Wanted: the blade of a two-blade folding propeller for a crop-spraying drone, turning counter-clockwise seen from above.

- Propeller diameter 950 mm. The blade's pivot is 50 mm from the rotor's axis.
- It turns on a bronze bush, 12 mm outside and 12 mm long, that stays in the blade. Washers lie against both faces, 12 mm apart. A wave spring over the upper one lets them part by up to 0.3 mm as the nylon swells.
- The hub's raised middle is 26 mm wide and starts 15.4 mm inboard of the pivot. The blade swings 92° each way, until its neck meets the corners of that middle.
- Thrust per blade: about 47 N in hover at 2,800 rpm, 98 N at 4,070 rpm. Air flows down through the rotor at 7.3 m/s in hover.
- Spin alone must throw it out straight and hold it there.
- Blades must be alike enough to balance in pairs.
- Damp, heat, spray mist and knocks in transport.
- 800 a year.

Twist and taper in repeatable copies point to injection moulding; 800 a year repay the mould. Glass-filled nylon, PA6-GF30, is tough enough for transport and is moulded round the bush.

In hover the air meets the blade at about 9° at 150 mm radius and 3° near the tip. Pitch therefore falls from 17° to 5°. The chord is widest, 62 mm, at 150 mm radius.

The eye is 30 mm across, to turn past the hub. At 4,070 rpm a blade of about 0.09 kg, centred near 200 mm, pulls 3.3 kN. On 190 mm² that is 17 MPa on average and about 50 MPa at the bush's edge, against roughly 100 MPa for damp material.

That strength holds only away from weld lines. The nylon parts round the bush, and where it meets again it keeps about half. The mould is therefore gated at the eye's inboard end, so that the weld runs outboard from the bush, along the pull. The gate is cut flush, as the hub passes 0.4 mm away.

Thrust, 98 N about 260 mm out from the pivot, would bend the root by 25 N·m. The blade therefore rises 23 mm to its tip: the pull bends it back, and the thin blade flexes until the two nearly balance.

A solid 12 mm root would sink and form voids. Grooves 1.6 mm wide thin it: a ring in each face of the eye and five along the neck's underside. They follow the pull, so they cut little of the section.

The model, in build123d:

```python
"""Blade CCW."""

import math
from functools import cache
from build123d import *

BLADE_L = 425
ROOT_R = 15
ROOT_T = 12
BLADE_BUSH_D = 12
BLADE = [(0, 14.5, 14.5, 0, 11.4, 0), (16, 15, 15, 1, 10.6, 0), (36, 17, 21, 8, 7.6, 0.5), (60, 20, 29, 15, 5.2, 1.5), (100, 24, 38, 17, 4.4, 4), (160, 25, 36, 13.5, 4.3, 7.5),
         (210, 24, 29, 10.5, 4.1, 10), (260, 22, 23, 8.5, 3.8, 13), (350, 16, 14, 6, 3, 18), (405, 12, 9, 5, 2.4, 21.5), (419, 9, 7, 5, 2.2, 22.5), (BLADE_L, 4, 3, 5, 1.8, 23)]
TRAILING_T, CAMBER = 1, 0.035
GROOVE_W, GROOVE_DRAFT, ROOT_SKIN = 1.6, 2, 3.8         # narrow grooves along the lines of load, in a root that is too thick to mould sound
NECK_GROOVES, GROOVE_PITCH, GROOVE_END = 5, 5.5, 54


def sin(angle):
    return math.sin(math.radians(angle))


def cos(angle):
    return math.cos(math.radians(angle))


def tan(angle):
    return math.tan(math.radians(angle))


def turned(profile):
    """A solid of revolution about Z from its (radius, z) corners."""
    with BuildPart() as body:
        with BuildSketch(Plane.XZ):
            Polygon(*profile, align=None)
        revolve(axis=Axis.Z)
    return body.part


def blade_points(row, hand):
    """One section of a blade from the trailing edge over the top to the leading edge, and back underneath."""
    span, lead, trail, pitch, thick, rise = row
    wing = min(span / BLADE[3][0], 1)         # the root's oval turns into a cambered aerofoil
    edge = TRAILING_T + (1 - wing) * 1.5
    points = []
    for k in range(-8, 9):
        u = (1 - cos(180 * k / 8)) / 2
        foil = 2.6 * math.sqrt(u) * (1 - u)
        oval = (1 - abs(2 * u - 1) ** 2.5) ** 0.45
        half = (thick - edge * 0.4) / 2 * (wing * foil + (1 - wing) * oval) + edge / 2 * u
        y, z = lead - u * (lead + trail), wing * CAMBER * (lead + trail) * 4 * u * (1 - u) - math.copysign(half, k)
        points.append(Vector(span, hand * (y * cos(pitch) - z * sin(pitch)), rise + y * sin(pitch) + z * cos(pitch)))
    return points


def blade_section(row, hand):
    points = blade_points(row, hand)
    return Wire([Edge.make_spline(points, parameters=list(range(len(points)))), Edge.make_line(points[-1], points[0])])


@cache
def blade(hand):
    """Along X from its bolt; hand 1 leads with +Y. The eye is moulded round a metal bush: its 190 mm2 see 24 MPa at the edge in hover and 50 at full thrust (3.3 kN)."""
    aerofoil = Solid.make_loft([blade_section(row, hand) for row in BLADE])
    half, lean, web, middle = ROOT_T / 2, ROOT_T / 2 * tan(GROOVE_DRAFT), ROOT_SKIN / 2, (ROOT_R + BLADE_BUSH_D / 2) / 2
    with BuildPart() as grooves:
        with BuildSketch(Plane.XY.offset(-half)):
            with Locations((GROOVE_END / 2, 0)), GridLocations(0, GROOVE_PITCH, 1, NECK_GROOVES):
                SlotOverall(GROOVE_END, GROOVE_W)
        extrude(amount=ROOT_T, taper=GROOVE_DRAFT / 2)
        add(aerofoil.moved(Pos(0, 0, -ROOT_SKIN)), mode=Mode.INTERSECT)
    with BuildPart() as piece:
        add(aerofoil)
        add(grooves.part, mode=Mode.SUBTRACT)
        add(turned([(0, -half), (ROOT_R - lean, -half), (ROOT_R, 0), (ROOT_R - lean, half), (0, half)]))
        with Locations(Location(), Rot(180, 0, 0)):
            add(turned([(middle - GROOVE_W / 2, half), (middle - GROOVE_W / 2 + lean, web), (middle + GROOVE_W / 2 - lean, web), (middle + GROOVE_W / 2, half)]), mode=Mode.SUBTRACT)
        Cylinder(BLADE_BUSH_D / 2, 2 * ROOT_T, mode=Mode.SUBTRACT)
    return piece.part


result = blade(1)
```
